A camera head pans by driving a small pinion round a gear that stands still. Design that fixed gear. It lies in a pocket of the head, which turns about it.

- Pinion: module 0.5, 13 teeth, 20°, profile shift +0.45, on 20 mm centres.
- Reduction between 5:1 and 5.3:1.
- Held against turning by a 5.46 mm square pin with a 3.5 mm tip, pushed in blind from below after the head is closed. Until then, the gear must stay roughly centred by itself. The pin's 8 mm shoulder stops 0.7 mm below the pocket's floor.
- Pocket: 36.5 mm across and 3.8 mm deep, with a 13 mm bore through its floor. A flat plate closes it above.
- Torque 0.8 N m at most, a slow swing of ±135°.
- Dry, greased once, for life.
- One per camera, 150 a year.

On 20 mm centres, module 0.5 leaves 80 teeth for the pair. The pinion has 13, so this gear has 67, a ratio of 5.15. The pinion is shifted outwards to escape undercutting, so this gear is shifted inwards by the same 0.45, and the centres stay at 20 mm.

It is hobbed in half-hard C360 brass, which runs well on a steel pinion with little grease. The teeth are 2.5 mm wide and, thinned by the shift and the backlash, 0.9 mm thick at the root. 0.8 / 0.01675 = 48 N at a tooth's tip, 0.9 mm further out, gives 6 × 48 × 0.9 / (2.5 × 0.9²) = 128 MPa there. Soft brass bar yields at 125, so the bar must be half-hard, which yields at about 300.

A pilot of 12.7 mm, 1 mm long, drops into the floor's 13 mm bore and keeps the gear near centre until the pin arrives. The 5.5 mm square hole opens in a 6.5 mm countersink on that side, to catch the pin's tip.

On top, a 12 mm hub brings the height to 3.3 mm. The pin's shoulder holds the gear 0.3 mm off the floor, and the plate, 0.2 mm above the hub, keeps it down, while its teeth stay clear.

The model, in FreeCAD:

```python
"""Pan gear. Its pilot centres it in the head until the square pin is in; then it is shut in between the pin's shoulder and the plate."""

import math

import FreeCAD as App
import Part
from FreeCAD import Vector

BACKLASH = 0.1
Z = Vector(0, 0, 1)
TRUNNION_SQUARE = 5.5
PAN_M = 0.5
PAN_TEETH = (13, 67)
PAN_GEAR_W = 2.5
PAN_SHIFT = 0.45
PAN_HUBS = (5.4, 12)
PAN_HUB_TOP = 3.3
PAN_PILOT = (12.7, 1)
PAN_MOUTH = 6.5


def polar(radius, angle):
    return Vector(radius * math.cos(math.radians(angle)), radius * math.sin(math.radians(angle)), 0)


def flank(module, teeth, backlash, shift=0):
    """(radius, degrees from the tooth's middle) along a 20 degree involute: root, foot, middle, tip."""
    pitch = module * teeth / 2
    base, root, tip = pitch * math.cos(math.radians(20)), pitch - (1.25 - shift) * module, pitch + (1 + shift) * module
    thick = math.pi * module / 2 + 2 * shift * module * math.tan(math.radians(20)) - backlash
    involute = lambda r: math.tan(math.acos(base / r)) - math.acos(base / r)
    half = lambda r: math.degrees(thick / (2 * pitch) + involute(pitch) - involute(r))
    foot = max(base, root + 0.3 * module)
    return [(root, half(foot) + math.degrees(0.15 * module / root))] + [(r, half(r)) for r in (foot, (2 * foot + tip) / 3, tip)]


def gear_face(module, teeth, backlash, shift=0):
    """A spur gear's outline with a tooth on +X."""
    side, step = flank(module, teeth, backlash, shift), 360 / teeth
    path = []
    for i in range(teeth):
        rising, falling = ([polar(r, i * step + way * a) for r, a in side] for way in (-1, 1))
        path += [
            Part.LineSegment(rising[0], rising[1]),
            Part.Arc(rising[1], rising[2], rising[3]),
            Part.Arc(rising[3], polar(side[3][0], i * step), falling[3]),
            Part.Arc(falling[3], falling[2], falling[1]),
            Part.LineSegment(falling[1], falling[0]),
            Part.Arc(falling[0], polar(side[0][0], (i + 0.5) * step), polar(side[0][0], (i + 1) * step - side[0][1])),
        ]
    return Part.Face(Part.Wire([curve.toShape() for curve in path]))


def teeth_on(module, teeth, start, end, backlash, shift=0):
    face = gear_face(module, teeth, backlash, shift)
    return face.translated(Z * start).extrude(Z * (end - start))


(pilot, length), half = PAN_PILOT, TRUNNION_SQUARE / 2
gear = teeth_on(PAN_M, PAN_TEETH[1], 0, PAN_GEAR_W, BACKLASH, -PAN_SHIFT)
hub = Part.makeCylinder(PAN_HUBS[1] / 2, PAN_HUB_TOP - PAN_GEAR_W, Z * PAN_GEAR_W)

spigot = Part.makeCylinder(pilot / 2, length, Z * -length)
rim = [e for e in spigot.Edges if e.CenterOfMass.z < -0.9 * length]
spigot = spigot.makeChamfer(0.3, rim)

gear = gear.multiFuse([hub, spigot]).removeSplitter()

square = Part.makeBox(2 * half, 2 * half, length + PAN_HUB_TOP, Vector(-half, -half, -length))
gear = gear.cut(square)

# The cone's seam lies in a corner of the square, clear of the faces it leaves
mouth = Part.makeCone(PAN_MOUTH / 2, 0, PAN_MOUTH / 2, Z * -length)
mouth.rotate(Vector(0, 0, 0), Z, 45)
gear = gear.cut(mouth)

result = gear
Part.show(result)
```
